The main 48 V switchgear of a cart goes on one removable panel, wired on the bench. Thirty a year.

Datum: panel centre. It drops through an opening of 856 x 268 mm onto two bars, 10 mm high, with M6 threads at x ±400, y ±120.

Each unit has two M5 x 10 screws through 3 mm ears:
- main fuse: x -320, y 33 and 87
- contactors: x -190 and x -70, y 23 and 97
- fuse block: x -372 and -158, y -65
- precharge unit: x -95, y -102 and -38
- charge contactor and supply relay: x 0 and x 95, y -97 and -33
- converter: x 250, y -117 and -13

Four busbar insulators have M6 studs, 6 mm long, at x 75 and 305, y 40 and 100. Everything together weighs about 5 kg. It must all be serviced from above, as the back cannot be reached.

With no access behind, every fixing needs a thread in the panel itself. That sets the thickness: 6 mm takes the whole of the insulators' studs and gives the M5 screws more than a diameter. Those reach 7 mm below the ears, so their tips stand 1 mm out at the back, inside the 10 mm that the bars leave free.

The same 6 mm carries 5 kg across the 800 mm between the bar screws without further stiffening, so the panel stays flat with no folds.

It measures 840 x 264 mm, which passes the opening with 8 mm to spare at each end and 2 mm at each side.

I use laser-cut S235, then tap sixteen M5 and four M6 threads. Four plain 6.6 mm holes take the screws into the bars. Zinc plating protects it and, unlike paint, leaves the threads usable.

The part in build123d (millimetres):

```python
"""Power panel."""

from build123d import *

BAR_X = 400
PANEL_L, PANEL_W, PANEL_T, PANEL_SCREW_Y = 840, 264, 6, 120
CLEAR = {3: 3.4, 4: 4.5, 5: 5.5, 6: 6.6, 8: 9, 10: 11, 12: 13.5, 16: 17.5, 20: 22}  # ISO 273 medium
EAR = 14
UNITS = {
    "Servo drive": ((90, 150, 45), [(x, 35) for x in (-330, -230, -130, 130, 230, 330)]),
    "Distribution block": ((120, 50, 45), [(0, 90)]),
    "Terminal strip": ((600, 24, 40), [(0, -105)]),
    "Main fuse": ((110, 40, 40), [(-320, 60)]),
    "Fuse block": ((200, 50, 45), [(-265, -65)]),
    "Contactor": ((80, 60, 80), [(-190, 60), (-70, 60)]),
    "Precharge unit": ((80, 50, 35), [(-95, -70)]),
    "Charge contactor": ((80, 50, 60), [(0, -65)]),
    "Supply relay": ((80, 50, 60), [(95, -65)]),
    "Converter": ((200, 90, 50), [(250, -65)]),
    "PLC": ((150, 100, 75), [(-290, 40)]),
    "Safety controller": ((110, 100, 75), [(-140, 40)]),
    "Navigation computer": ((180, 130, 55), [(40, 40)]),
    "Ethernet switch": ((80, 100, 60), [(200, 40)]),
    "Radio receiver": ((90, 80, 40), [(320, 40)]),
    "Circuit protector": ((320, 36, 60), [(-180, -60)]),
    "Brake supply": ((200, 36, 45), [(220, -60)]),
}
POWER_UNITS = ("Main fuse", "Fuse block", "Contactor", "Precharge unit", "Charge contactor", "Supply relay", "Converter")
BUSBAR_AT = [(190, 100), (190, 40)]
BUSBAR_FEET = 230


def grid(dx, dy, x=0.0, y=0.0):
    return [(x + i * dx / 2, y + j * dy / 2) for i in ((-1, 1) if dx else (0,)) for j in ((-1, 1) if dy else (0,))]


BUSBAR_BOLTS = [p for at in BUSBAR_AT for p in grid(BUSBAR_FEET, 0, *at)]
LOW = (Align.CENTER, Align.CENTER, Align.MIN)


def round_bar(d, z0, z1, at=((0, 0),), plane=Plane.XY, mode=Mode.ADD):
    with Locations([plane * Pos(x, y, z0) for x, y in at]):
        Cylinder(d / 2, z1 - z0, align=LOW, mode=mode)


def holes(d, z0, z1, at=((0, 0),), plane=Plane.XY):
    round_bar(d, z0, z1, at, plane, Mode.SUBTRACT)


def unit_screws(name):
    """Where the two screws of a panel unit stand, about its middle."""
    w, h, _ = UNITS[name][0]
    return grid(w + EAR, 0) if w > 3 * h else grid(0, h + EAR)


units = POWER_UNITS
taps = (6, BUSBAR_BOLTS)

with BuildPart() as part:
    with BuildSketch():
        RectangleRounded(PANEL_L, PANEL_W, 5)
    extrude(amount=PANEL_T)
    holes(CLEAR[6], 0, PANEL_T, grid(2 * BAR_X, 2 * PANEL_SCREW_Y))
    holes(5, 0, PANEL_T, [(x + i, y + j) for name in units for x, y in UNITS[name][1] for i, j in unit_screws(name)])
    if taps:
        holes(taps[0], 0, PANEL_T, taps[1])

result = part.part
```
